Ninety-six pistons draw air through this block, one for each well of a plate. Datum: centre of the 8 x 12 grid, 9 mm pitch, on the block's underside; y rearward, z up.

The 4 mm pistons enter from above. Their ends travel between z 4.5 and 34. Each runs through a 4 x 1 mm O-ring, kept down by a seal plate at z 40.

Below, a nozzle plate at z 0 presses 96 flanges, 7 mm across and 1.4 mm thick, against a mat of 110 x 71 x 2 mm, to be squeezed 0.4 mm. Both plates use M2.5 screws at x 0 and ±36, y 0 and ±27, and 3 mm dowels at x ±45, y 0.

Four 3.5 mm push rods pass at x ±45, y ±18. Their 4.9 mm springs reach from z 19 to 47.

A column 132 mm wide carries the block at y 43: M4 threads at x ±59, z 5.5 and 34.5; dowels at x ±59, z 20. Fitting tips pushes up with 96 x 5 = 480 N. 200 a year.

All 96 cylinders are bored in one piece of 6061-T6, so their pitch comes from one set-up. The block is 132 x 85 x 40 mm, milled and anodised.

The bores are 4.3 mm. That leaves 0.15 mm round the 4 mm pistons, so metal need not rub on metal. Each ring lies in a gland 5.7 mm across. That leaves 0.85 mm for a 1 mm cord, a 15% squeeze. The gland is 1.15 mm deep, so the flattened ring nearly fills it and cannot shift when the piston reverses.

The underside has a pocket 3.0 mm deep: 1.4 mm of flange plus 2 mm of mat, less 0.4 mm of squeeze. The lowest piston end stays 1.5 mm above it.

The springs stand in wells 5.4 mm wide and 21 mm deep, midway between four bores. A wall of 0.8 mm remains to the nearest glands, and a wider well would thin it.

Four long M4 bolts run from the front through to the column. The 480 N acts 43 mm in front of it, which loads each lower bolt with about 480 x 43 / 34.5 / 2 = 300 N.

CAD program (CadQuery, mm):

```python
"""Cylinder block."""

import cadquery as cq

PITCH = {2: 0.4, 2.5: 0.45, 3: 0.5, 4: 0.7, 5: 0.8, 6: 1, 8: 1.25}
CLEAR = {2: 2.4, 2.5: 2.9, 3: 3.4, 4: 4.5, 5: 5.5}
SINK = {2: 4.2, 2.5: 5, 3: 6, 4: 7.5, 5: 9}
SIDES = (-1, 1)


def pairs(x, *ys):
    """Places to the left and right of the middle."""
    return [(s * x, y) for y in ys for s in SIDES]


def row(pitch, count, middle=0):
    return [middle + pitch * (k - (count - 1) / 2) for k in range(count)]


DOWEL_IN = 6
DOWEL_TIGHT = 2.98
DOWEL_SLIP = 3.02
DOWEL_CORE = 2.8
GRID, COLUMNS, ROWS = 9, 12, 8  # pitch 9, wells 96
CHANNELS = [(x, y) for y in row(GRID, ROWS) for x in row(GRID, COLUMNS)]
HEAD_W = 132
HEAD_FRONT = -42
HEAD_BACK = 43
HEAD_R = 4
BLOCK_H = 40
BOLT_X, BOLT_SINK = 59, 4
LOWER_BOLTS = pairs(BOLT_X, 5.5, BLOCK_H - 5.5)
HEAD_DOWELS, PLATE_DOWELS, SEAL_DOWEL_IN = pairs(BOLT_X, 20), pairs(5 * GRID, 0), 9.5
PLATE_SCREWS, PLATE_TAP = [(x, y) for y in row(3 * GRID, 3) for x in row(4 * GRID, 3)], 6.5
PISTON_HEAD_T = 1.4
BORE_D = 4.3
GLAND_D = 5.7
GLAND_DEEP = 1.15
MAT_L, MAT_W, MAT_T, MAT_R, MAT_SQUEEZE, MAT_PLAY = 110, 71, 2, 4, 0.4, 0.5  # the flanges squeeze it 20 %, and it swells between them
FLANGE_T = PISTON_HEAD_T
MAT_SEAT = FLANGE_T + MAT_T - MAT_SQUEEZE
PUSH_RODS = pairs(5 * GRID, -2 * GRID, 2 * GRID)
PUSH_HOLE = 3.8
WELL_D, WELL_DEEP = 5.4, 21

TOP = cq.Workplane("XY", origin=(0, 0, BLOCK_H))
SEAT = cq.Workplane(cq.Plane((0, 0, MAT_SEAT), (1, 0, 0), (0, 0, -1)))
FRONT = cq.Workplane("XZ", origin=(0, HEAD_FRONT, 0))
BACK = cq.Workplane(cq.Plane((0, HEAD_BACK, 0), (-1, 0, 0), (0, 1, 0)))


def core_deep(m, deep):
    return deep + 2 * PITCH[m]


def tap(body, face, places, m, deep):
    return (
        body.copyWorkplane(face)
        .pushPoints(places)
        .cboreHole(m - PITCH[m], m, deep, core_deep(m, deep))
    )


def dowel_hole(body, face, places, d, deep=DOWEL_IN):
    return (
        body.copyWorkplane(face)
        .pushPoints(places)
        .cboreHole(DOWEL_CORE, d, deep + 1, deep + 2)
    )


block = (
    cq.Workplane("XY")
    .moveTo(0, (HEAD_FRONT + HEAD_BACK) / 2)
    .rect(HEAD_W, HEAD_BACK - HEAD_FRONT)
    .extrude(BLOCK_H)
    .edges("|Z and <Y")
    .fillet(HEAD_R)
)
block = block.copyWorkplane(TOP).pushPoints(CHANNELS).cboreHole(BORE_D, GLAND_D, GLAND_DEEP)
block = block.copyWorkplane(TOP).pushPoints(PUSH_RODS).cboreHole(PUSH_HOLE, WELL_D, WELL_DEEP)

mat_pocket = (
    cq.Workplane("XY")
    .rect(MAT_L + 2 * MAT_PLAY, MAT_W + 2 * MAT_PLAY)
    .extrude(MAT_SEAT)
    .edges("|Z")
    .fillet(MAT_R)
)
block = block.cut(mat_pocket)

block = tap(block, TOP, PLATE_SCREWS, 2.5, PLATE_TAP)
block = tap(block, SEAT, PLATE_SCREWS, 2.5, PLATE_TAP)
block = block.copyWorkplane(FRONT).pushPoints(LOWER_BOLTS).cboreHole(CLEAR[4], SINK[4], BOLT_SINK)
block = dowel_hole(block, TOP, PLATE_DOWELS, DOWEL_TIGHT, SEAL_DOWEL_IN)
block = dowel_hole(block, SEAT, PLATE_DOWELS, DOWEL_TIGHT)
block = dowel_hole(block, BACK, HEAD_DOWELS, DOWEL_SLIP)

result = block
```
